One shaft carries everything at the elbow of a palletizing arm. Measure from the middle of the fork, positive to the left.

The fork's cheeks lie from 18 to 27 mm each side, both with 14 mm bores. An M4 set screw in the right cheek points at the shaft, 22.5 mm out. The forearm's boss spans -17 to 17 and has a 10 mm bearing, 6 wide, flush in each end, with a loose sleeve between. A spacer fills the left cheek's bore and runs from 17 to 38; its bore is 10 mm up to 27, then 8.1. Beyond it, from 38 to 52, a link plate turns on two 8 mm bearings with a shim between.

The forearm must enter the fork sideways to the shaft, before the shaft goes in. The link plate bears with 280 N, the forearm's right bearing with 950. Exposed; 1,000 a year.

The shaft goes in from the right, so its diameters fall in that order: a 17 mm head outside the cheek, 13.98 through the cheek, 9.98 through the forearm's bearings and 7.99 for the link plate. The boss can then enter the fork with 1 mm to spare each side, since nothing projects from the cheeks.

The step at -17 meets the first bearing's inner ring. The shaft ends at 51.8, 0.2 inside the last bearing, so a washer under an M5 screw clamps the whole stack against that step. The cheeks are not drawn together; the set screw bears on the thick part and holds the shaft in the fork.

The weakest place is the 8 mm journal where it leaves the cheek: 280 N x 18 mm = 5 N m, about 100 MPa. Stainless 303 carries that and needs no plating at an open joint. It is turned from bar with a tailstock.

The part in build123d (millimetres):

```python
"""Elbow shaft. Its step passes through the right cheek and the spacer's nose through the left, so that the forearm enters the fork with 1 to spare each side."""

from build123d import *

PLAY = 0.02
LEAD_IN = 0.5
PITCH = {3: 0.5, 4: 0.7, 5: 0.8, 6: 1, 8: 1.25}
FORK_OUT = 27
CHEEK_BORE = 14
ELBOW_HALF = 17
PIVOT_THREAD = 9
LINK_OUT = 52


def half_section(*points):
    """A turned piece's section from corners (r, z) or (r, z, chamfer)."""
    out = []
    for k, p in enumerate(points):
        here = Vector(p[0], 0, p[1])
        beside = [Vector(q[0], 0, q[1]) for q in (points[k - 1], points[(k + 1) % len(points)])]
        out += [here + (q - here).normalized() * p[2] for q in beside] if len(p) > 2 else [here]
    return Face(Wire.make_polygon(out))


def hole(*steps, mouth=0):
    """A stepped hole down from z = 0; each step is (diameter, depth), and mouth its lead-in."""
    points, top = [(0, 0), (steps[0][0] / 2 + mouth, 0)], mouth
    for d, depth in steps:
        points += [(d / 2, -top), (d / 2, -depth)]
        top = depth
    points = [p for k, p in enumerate(points) if k == 0 or p != points[k - 1]]
    return Solid.revolve(half_section(*points, (0, -top)), 360, Axis.Z)


def tapped(d, depth):
    """A blind thread; the tap drill goes three pitches further."""
    return hole((d, depth), (round(d - PITCH[d], 1), depth + 3 * PITCH[d]))


def sink(tool, points, z=0, up=1):
    """Cuts the tool at each point of the face at z, which looks up or down."""
    with Locations(*[Pos(x, y, z) * Rot(0 if up > 0 else 180, 0, 0) for x, y in points]):
        add(tool, mode=Mode.SUBTRACT)


with BuildPart() as shaft:
    r, step, journal, end = (10 - PLAY) / 2, (CHEEK_BORE - PLAY) / 2, (8 - PLAY / 2) / 2, LINK_OUT - 0.2
    revolve(half_section((0, -FORK_OUT - 3), (8.5, -FORK_OUT - 3, 1), (8.5, -FORK_OUT), (step, -FORK_OUT), (step, -ELBOW_HALF, LEAD_IN), (r, -ELBOW_HALF), (r, FORK_OUT - 0.5, LEAD_IN), (journal, FORK_OUT - 0.5),
                         (journal, end, 0.3), (0, end)), Axis.Z)
    sink(tapped(5, PIVOT_THREAD), [(0, 0)], end)

result = shaft.part
```
